A servo motor reads its angle from a disc magnet that turns with the shaft. This hub joins the two.
- Shaft end: steel, 4.98 mm diameter, with a flat 2 mm from the axis over its last 5 mm.
- A fixed plate lies 7 mm ahead of the shaft's tip, across the axis.
- Magnet: 10 mm diameter, 2.5 mm thick, magnetised across its diameter. Its outer face must stand 5 mm beyond the shaft's tip.
- The sensor tolerates 0.3 mm of eccentricity. Steel close behind the magnet would draw off its field.
- Fixed parts leave a free space of 15 mm diameter round the axis.
- Speed up to 4,500 rpm, both ways, at about 90 °C.
- The hub goes on after the motor is closed, and must come off again.
- 20,000 a year.

The hub must be non-magnetic, true and removable. I turn it from C360 brass, which cuts freely and does not carry the magnet's field.

It is 11 mm long. The shaft fills a 5 mm bore 6 mm deep, the magnet a seat 2.5 mm deep, and a 2.5 mm web between them keeps the magnet away from the steel. The front end stays 1 mm clear of the fixed plate.

The bore has 0.02 mm of play and the magnet's seat, 10.04 mm wide, 0.04 mm for adhesive. Together they can shift the magnet by 0.03 mm, a tenth of what the sensor allows.

An M3 set screw, 3.4 mm from the front end, bears on the shaft's flat, so the hub cannot turn and can be taken off. The outside is 13 mm: a 4 mm long screw, standing on a flat 2 mm from the axis, ends at a radius of 6 mm and stays 0.5 mm below the surface. Bore and seat have 0.3 mm chamfers at their mouths.

CAD program (CadQuery, mm):

```python
"""Disc hub. z = 0 is its front end, where the shaft enters; the shaft's tip is at z = 6 and the magnet's outer face at z = 11."""

import cadquery as cq

LEAD_IN = 0.3
SET_THREAD = 3
STUB_D = 5
HUB_D, HUB_BORE_L, HUB_L, HUB_SCREW_AT = 13, 6, 11, 3.4
DISC_D, DISC_T, DISC_GLUE = 10, 2.5, 0.04

seat = DISC_D + DISC_GLUE

# its web keeps the magnet away from the steel shaft
hub = (
    cq.Workplane("XY")
    .circle(HUB_D / 2)
    .extrude(HUB_L)
    .faces(">Z")
    .workplane()
    .hole(seat, DISC_T)
    .faces("<Z")
    .workplane()
    .hole(STUB_D, HUB_BORE_L)
    .faces("<Z or >Z")
    .edges()
    .chamfer(LEAD_IN)
)

set_screw = (
    cq.Workplane("XZ", origin=(0, 0, HUB_SCREW_AT))
    .circle(SET_THREAD / 2)
    .extrude(-HUB_D)
)

result = hub.cut(set_screw)
```
